Each tail panel of a drone is open at the rear where its control surface swings. A closing member is needed there to join the upper and lower skins.

Measure along the hinge axis from the inner end of the control surface, and forward from that axis.
- A pivot rib's face is at −0.6, and the member is bonded to it. The tip fitting begins at 272.8.
- The skins are bonded to its upper and lower edges. They are about 12 mm apart at the inner end and 11 mm at the outer, and stop 4.5 mm ahead of the axis.
- The control surface's round nose has a 5.6 mm radius about the axis and turns 25° each way. It must never touch.
- The hinge loads go into the end fittings, not into this member.

Quantity: 400 a year, for both sides of the aircraft.

Since the hinges load the end fittings, this member only keeps the skins apart and closes the panel into a box that resists twist. A flat strip of 3 mm birch plywood does both, and the laser cuts its taper directly. The 3 mm edge is also the bonding land for each skin.

The strip is 271.6 mm long. It butts against the pivot rib and leaves 1.8 mm at the tip fitting, which it needn't touch. Its height falls from about 11.5 to 10.4 mm, which leaves a glue line under each skin.

I place its middle 9.5 mm ahead of the hinge axis, so its rear face is at 8 mm. The 5.6 mm nose then clears it by 2.4 mm at every angle, because the nose is round about the axis. The symmetrical section lets one outline serve left and right, turned over.

CAD program (CadQuery, mm):

```python
"""Ruddervator spar: x runs along the hinge axis from the control surface's inner end, y is the strip's height, and z = 0 is its middle, 9.5 ahead of that axis."""

import math
import cadquery as cq

TAIL_WALL = 0.8
WIDE_BOND = 0.18  # glue line under a skin
PLY = 3  # frames, ribs and spars
BLUNT = 0.3  # rounding of the trailing edges
FLAP_SPAR_Y = -9.5

# The tail panel in its own frame: x out from the root, y aft, z up from the chord plane
front = 961  # leading edge at the root
rear = 1211  # trailing edge at the root
front_sweep = 37
rear_sweep = 22
rise = 0.05  # upper surface over the chord
span = 295  # to the tip fitting
flap_start = 38
flap_chord = 42  # behind the hinge line
play = 0.6  # at each end of the control surface, enough for 70 K of warming


def sin(angle):
    return math.sin(math.radians(angle))


def cos(angle):
    return math.cos(math.radians(angle))


def tan(angle):
    return math.tan(math.radians(angle))


def edges(x):
    return front + x * tan(front_sweep), rear + x * tan(rear_sweep)


def aerofoil(x, y):
    """The NACA four-digit thickness law, rise x chord high; gives the square of the height."""
    ahead, behind = edges(x)
    chord = behind - ahead
    s = (y - ahead) / chord
    high = rise * chord * (2.969 * s ** 0.5 - 1.26 * s - 3.516 * s ** 2 + 2.843 * s ** 3 - 1.036 * s ** 4)
    return high ** 2 + BLUNT * chord * s * (1 - s)


def normal(x, y):
    here, step = aerofoil(x, y), 0.01
    way = ((here - aerofoil(x + step, y)) / step, (here - aerofoil(x, y + step)) / step, 2 * math.sqrt(here))
    return [k / math.hypot(*way) for k in way]


def height(x, y, depth):
    """Distance from the parting to the surface that lies depth under the outside."""
    u = v = 0.0
    for _ in range(8):
        nx, ny, _ = normal(x + u, y + v)
        u, v = depth * nx, depth * ny
    return math.sqrt(aerofoil(x + u, y + v)) - math.sqrt(max(depth ** 2 - u * u - v * v, 0))


def room(s):
    """Free height at s along the spar."""
    dx, dy = cos(rear_sweep), sin(rear_sweep)
    ox = flap_start - FLAP_SPAR_Y * dy
    oy = edges(flap_start)[1] - flap_chord / dx + FLAP_SPAR_Y * dx
    return min(height(ox + s * dx + t * dy, oy + s * dy - t * dx, TAIL_WALL + WIDE_BOND) for t in (-PLY / 2, PLY / 2))


def spread(start, end, count):
    return [start + (end - start) * (1 - cos(180 * k / count)) / 2 for k in range(count + 1)]


flap_length = math.floor((span - flap_start - 1 - 8 * sin(rear_sweep)) / cos(rear_sweep))
start = -play
end = flap_length - 1

upper = [(s, room(s)) for s in spread(start, end, 8)]
lower = [(s, -h) for s, h in reversed(upper)]
parameters = list(range(len(upper)))

result = (
    cq.Workplane("XY")
    .spline(upper, parameters=parameters)
    .lineTo(*lower[0])
    .spline(lower, parameters=parameters)
    .close()
    .extrude(PLY / 2, both=True)
)
```
